- Job: at the rear of a tracked chassis, one of two upright plates that hold a drive sprocket's shaft and the last ground roller. This is the right-hand plate of the pair.
- Datum: the sprocket axis; forward and up are positive.
- Shaft bearing: flange unit with an 80 mm spigot, 8 long, and four 12 mm holes on a 100 mm circle, at 45 degrees. It mounts from outside.
- Roller axis: 135 forward, 113 below. A 33 mm sleeve must slide through the plate here to take up welding error.
- Side beam: a steel channel, open below, whose end is 105 forward. The plate lies against its wall. The roof's inner bend begins at -9; the wall ends at -83.
- The belt runs round the sprocket axis at 77 mm radius and must stay clear.
- Loads: up to 6 kN at the bearing, from belt pull and the drive's torque reaction together; 4.5 kN upward at the roller.
- Mud and grit. 300 a year.

The plate has to carry two axes at a fixed distance and weld into a channel, so one flat profile does it: 10 mm S355, laser cut, with the bearing's bolt holes drilled in a jig and tapped.

Round the sprocket axis the outline has a 63 mm radius, which leaves 14 mm to the belt. The 80.3 mm bore lets the bearing's spigot drop in. The four holes are tapped M10, so nobody has to hold a nut between the plates.

At the roller the hole is 33.3 mm, a sliding fit for the sleeve, in a boss of 28 mm radius that leaves 11 mm of steel round it.

The tail reaches 100 mm into the channel. It runs from -12 to -73, so it stays below the roof's bend. Under its front end it leaves a 10 mm ledge of wall for a fillet weld. The ledge runs out 37 mm from the tip, where the plate widens toward the roller's boss; over the other 63 mm the weld lies along the wall's lower edge, on the plate's outer face. Concave radii of 20 mm lead from the tail to the bearing ring above and to the roller's boss below.

The model, in FreeCAD:

```python
"""Right drive plate, from the sprocket axis: y points up and x rearward, so what lies forward has a negative x."""

import math
import FreeCAD as App
import Part
from FreeCAD import Vector

BELT_IN = 14
BELT_OUT = 8
LUG_H = 18
SPROCKET_Y, SPROCKET_Z = 635, 208
ROLLER_D = 110
ROLLER_Z = LUG_H + BELT_OUT + BELT_IN + ROLLER_D / 2
REAR_ROLLER_Y = 500
FLOAT_HOLE = 33.3
PLATE_T = 10
BEAM_TO = 530
PLATE_TOP, PLATE_BOTTOM, PLATE_LAP, BOSS_R = 196, 135, 100, 28  # the plates where they lie in the beam
UCF_PCD = 100
DRIVE_PLATE_R, DRIVE_PLATE_HOLE, DRIVE_BOLT = 63, 80.3, 10  # the plate stays 14 inside the belt


def round_about(circles):
    """The outline of a band laid anticlockwise round circles (x, y, radius); it passes outside those with a negative radius."""
    def point(circle, angle):
        x, y, radius = circle
        return Vector(x + radius * math.cos(angle), y + radius * math.sin(angle), 0)

    following = circles[1:] + circles[:1]
    angles = []
    for a, b in zip(circles, following):
        angles.append(math.atan2(b[1] - a[1], b[0] - a[0]) - math.acos((a[2] - b[2]) / math.dist(a[:2], b[:2])))
    edges = []
    for a, b, angle, next_angle in zip(circles, following, angles, angles[1:] + angles[:1]):
        # the arc turns anticlockwise, or clockwise where the radius is negative
        turn = (next_angle - angle) % math.copysign(2 * math.pi, b[2])
        edges.append(Part.LineSegment(point(a, angle), point(b, angle)).toShape())
        edges.append(Part.Arc(point(b, angle), point(b, angle + turn / 2), point(b, next_angle)).toShape())
    return Part.Face(Part.Wire(edges))


UCF_BOLTS = [(UCF_PCD / 2 * math.cos(math.radians(a)), UCF_PCD / 2 * math.sin(math.radians(a))) for a in (45, 135, 225, 315)]
hole = FLOAT_HOLE

tail, top, bottom = BEAM_TO - PLATE_LAP - SPROCKET_Y, PLATE_TOP - SPROCKET_Z, PLATE_BOTTOM - SPROCKET_Z
roller, mouth = (REAR_ROLLER_Y - SPROCKET_Y, ROLLER_Z - SPROCKET_Z), BEAM_TO - SPROCKET_Y
outline = round_about([(0, 0, DRIVE_PLATE_R), (mouth, top + 20, -20), (tail + 8, top - 8, 8), (tail + 8, bottom + 8, 8), (roller[0] - BOSS_R - 22, bottom - 20, -20), (*roller, BOSS_R)])
plate = outline.extrude(Vector(0, 0, PLATE_T))

holes = [
    Part.makeCylinder(DRIVE_PLATE_HOLE / 2, PLATE_T + 2, Vector(0, 0, -1)),
    Part.makeCylinder(hole / 2, PLATE_T + 2, Vector(*roller, -1)),
]
for x, y in UCF_BOLTS:
    holes.append(Part.makeCylinder(DRIVE_BOLT / 2, PLATE_T + 2, Vector(x, y, -1)))  # tapped

result = plate.cut(holes)
Part.show(result)
```
